Each end of a permanent-magnet rotor needs an end piece that closes the magnet rows and gives us somewhere to balance the finished rotor. Each must allow a correction of at least 45 g mm by adding weight, since we can't cut into the magnets or their wrap.

It sits on a ground shaft seat of 28.03 mm, against the end of the rotor's cores, and may be up to 8 mm long. The magnets are 55 mm across, and a glass-fibre wrap is wound and bonded over magnets and end pieces at that diameter. The piece must not draw flux from the magnets' ends. It turns at 2,000 rpm and may run 100 K above room temperature. We need 6,000 a year.

Steel would lead flux past the magnets' ends, so the ring is aluminium 6061-T6. It is turned from bar, with bore and outside in one chucking so that they run true, then drilled.

The outside is 55 mm, level with the magnets, so the wrap runs on without a step. The 28 mm bore is shrunk onto the 28.03 mm seat and has a 0.5 mm lead-in at both ends. At 100 K above room temperature, aluminium outgrows steel by 28 x 12e-6 x 100 = 0.034 mm, and the shrink fit is lost. The bonded wrap then holds the ring.

Twelve 9 mm holes on a 42 mm circle take balancing putty. In 5 mm of thickness each holds 318 mm³, or 0.7 g at 2.2 g/cm³, which makes 15 g mm. Filling the holes on one side adds up to about 55 g mm. The thinnest webs, between the holes, are 1.9 mm.

The part in build123d (millimetres):

```python
"""Balance ring."""

import math
from build123d import *

LEAD = 0.5
CORE_BORE = 28
MAGNET_D = 55
RING_D, RING_T, RING_PCD, RING_HOLE, RING_HOLE_COUNT = MAGNET_D, 5, 42, 9, 12


def polar(radius, angle):
    return radius * math.cos(math.radians(angle)), radius * math.sin(math.radians(angle))


def circle_of(pcd, count, start):
    return [polar(pcd / 2, start + k * 360 / count) for k in range(count)]


RING_HOLES = circle_of(RING_PCD, RING_HOLE_COUNT, 0)


def facing_up(face):
    return face if face.normal_at().Z > 0 else -face


def outline(points, plane=Plane.XY):
    """A polygon; a third number rounds that corner."""
    with BuildSketch() as flat:
        with BuildLine():
            Polyline(*[p[:2] for p in points], close=True)
        make_face()
        for x, y, radius in (p for p in points if len(p) == 3):
            fillet(flat.vertices().sort_by_distance((x, y, 0))[0], radius)
    return plane * facing_up(flat.face())


def section(points):
    """Half the section of a turned shape, from (diameter, z) corners."""
    return outline([(d / 2, *rest) for d, *rest in points], Plane.XZ)


def bush_section(outside, length):
    """A ring on the rotor's seat, with a lead-in at both ends."""
    return section([(CORE_BORE + 2 * LEAD, 0), (outside, 0), (outside, length), (CORE_BORE + 2 * LEAD, length), (CORE_BORE, length - LEAD), (CORE_BORE, LEAD)])


with BuildPart() as ring:
    revolve(bush_section(RING_D, RING_T), Axis.Z)
    with Locations(*RING_HOLES):
        Hole(RING_HOLE / 2)

result = ring.part
```
